An immersed pump hangs under the bridge that covers the rear of a heated bath. Your part carries the pump and surrounds its bare 5 mm drive shaft, which turns at 3,000 rpm and must touch nothing.

Datum: top face of the bridge, on the shaft's axis.

- Bridge: 1.52 mm plate with a 14.4 mm hole. A loose washer, 18 mm across, lies over the hole and keeps vapour out of the electrics. It needs a level seat.
- Pump cover: its flat top is 119.5 mm below the datum. The shaft enters through an 8 mm hole, where the pump also sucks.
- A 5 mm stay from a neighbouring tube meets the part 51.5 mm down and passes on some hose pull.
- Liquid surface: about 25 to 45 mm down.
- Keep within 17 mm of the axis.

The pump's reaction torque is 0.03 N·m. Water or glycol, -15 to +100 °C; 1,500 a year.

A plain tube does all of this: it holds the pump, takes the stay and leaves room for the shaft. I saw it from 304 tube, 14.29 mm outside with a 1.2 mm wall, and weld it to bridge, cover and stay.

- **Bore:** 11.9 mm, so the 5 mm shaft has 3.4 mm clear all round.
- **Length:** 119.5 mm, from the cover to the bridge's top face. Ending flush there gives the loose washer a level seat.
- **Lower holes:** a 6.5 mm cross-drilling, 15 mm above the cover, is always under the liquid. It keeps the tube flooded. Without it, the pump would empty the tube through the shaft hole and then draw air.
- **Upper holes:** the same drilling, 12 mm below the top. Its lower edge is about 10 mm above the highest liquid, so vapour escapes under the bridge instead of pushing past the washer.

It is tumbled to take off the drilling burrs, and passivated after welding.

The model, in CadQuery:

```python
"""Pump column. The lower holes flood it, so that the pump draws no air; the upper ones let vapour out under the bridge.

z = 0 is the pump cover's flat top, 119.5 mm below the brief's datum; z points up.
"""

import cadquery as cq

THICK = 1.52
TOP = 375
BRIDGE_Z = TOP + THICK
COVER_Z = 254
COVER_T = 3.04
COLUMN = (14.287, 1.2)
FLOOD_D = 6.5
COLUMN_L = BRIDGE_Z - COVER_Z - COVER_T
COLUMN_HOLES = (15, COLUMN_L - 12)

# Round holes through the wall
punches = (
    cq.Workplane("XZ")
    .pushPoints([(0, z) for z in COLUMN_HOLES])
    .circle(FLOOD_D / 2)
    .extrude(COLUMN[0], both=True)
)

column = (
    cq.Workplane("XY")
    .circle(COLUMN[0] / 2)
    .circle(COLUMN[0] / 2 - COLUMN[1])
    .extrude(COLUMN_L)
    .cut(punches)
)

result = column
```
